Two clear panes slide past each other behind a machine's side window, guided along their top and bottom edges by this part. Measure from the row of studs in the window frame, toward the window, and inward from the frame's inner face.

- Studs: M4, at 0, ±240 and ±480 mm from the window's middle.
- Panes: 8 mm thick and 698 mm high. Their edges lie 12 mm from the stud row at the bottom and 14 mm at the top.
- The opening is 1,020 mm wide, and its edge lies 33 mm from the studs. Nothing should show in it.
- A lock's face is 25.5 mm inward. Its 6 mm bolt passes through both panes at the top, 25 mm from the studs and 9.5 mm from the middle: to one side on the machine's left, to the other on its right.
- Panes are moved by hand, in spray, and must not be pushed out.
- 80 a year, for top and bottom on both sides.

Eighty pieces of 1,086 mm are 87 m a year. Milling two long grooves in each would cost more than one simple die, so the section is extruded in 6063-T6, then sawn and drilled. It doesn't rust in the spray.

Each groove is 8.6 mm wide, which gives an 8 mm pane 0.3 mm a side. It is 20 mm deep, so its lips stop 1 mm short of the window's edge. The bottom edge stands on the groove's floor, and the top edge still reaches in 18 mm. A 2.4 mm web parts the grooves. The section is 24.6 mm deep and clears the lock by 0.9 mm.

A 2 mm leg lies flat on the frame, with five 4.5 mm holes for the studs. Two 8.5 mm bolt holes, 9.5 mm either side of the middle, let one part serve both sides of the machine.

CAD program (CadQuery, mm):

```python
"""Pane track. x = 0 is the window's middle. y = 0 is the floor of both grooves, 12 mm from the studs, and +y looks toward the window.
z = 0 is the frame's outer face, 1.5 mm outside its inner one, and -z looks inward."""

import cadquery as cq


def grid(xs, ys):
    return [(x, y) for x in xs for y in ys]


def both(half, middle=0):
    return (middle - half, middle + half)


CLEAR = {3: 3.4, 4: 4.5, 5: 5.5, 6: 6.6, 8: 9, 10: 11}
DEPTH = 1300
SKIN = 1.5
SIDE_FRONT = 570.5
SLIDER_HIGH, SLIDER_T, SLIDER_FOOT, SLIDER_PLAY = 698, 8, 890, 2
SLIDER_SPANS = {"front": (19, SIDE_FRONT - SKIN), "rear": (SKIN - DEPTH / 2, 44)}
TRACK_LENGTH, TRACK_U, TRACK_STUDS = 1086, 22, (-480, -240, 0, 240, 480)
TRACK_GROOVES, TRACK_GROOVE, TRACK_WALL = (-7.8, -18.8), (SLIDER_T + 0.6, 20), 3  # the grooves' middles, width and depth
BOLT = 6
BOLT_Z = 1577
PANE_BOLT = ((SLIDER_SPANS["front"][0] + SLIDER_SPANS["rear"][1]) / 2, 27)

TRACK_LEVELS = (SLIDER_FOOT, SLIDER_FOOT + SLIDER_HIGH + SLIDER_PLAY)
TRACK_LEG, TRACK_BACK = TRACK_GROOVES[0] + TRACK_GROOVE[0] / 2, TRACK_GROOVES[1] - TRACK_GROOVE[0] / 2 - TRACK_WALL


def groove_section(middle):
    (inner, outer), deep = both(TRACK_GROOVE[0] / 2, middle), TRACK_GROOVE[1]
    return [(deep, outer), (0, outer), (0, inner), (deep, inner)]


TRACK_SECTION = [(-20, -SKIN), (TRACK_GROOVE[1], -SKIN), *groove_section(TRACK_GROOVES[0]), *groove_section(TRACK_GROOVES[1]),
                 (TRACK_GROOVE[1], TRACK_BACK), (-TRACK_WALL, TRACK_BACK), (-TRACK_WALL, TRACK_LEG), (-20, TRACK_LEG)]

track = (
    cq.Workplane("YZ")
    .polyline(TRACK_SECTION)
    .close()
    .extrude(TRACK_LENGTH / 2, both=True)
    .copyWorkplane(cq.Workplane("XY"))
    .pushPoints(grid(TRACK_STUDS, [-12]))
    .hole(CLEAR[4])
    .pushPoints(grid(both(PANE_BOLT[0] - TRACK_U), [TRACK_LEVELS[1] - BOLT_Z]))
    .hole(BOLT + 2.5)
)

result = track
```
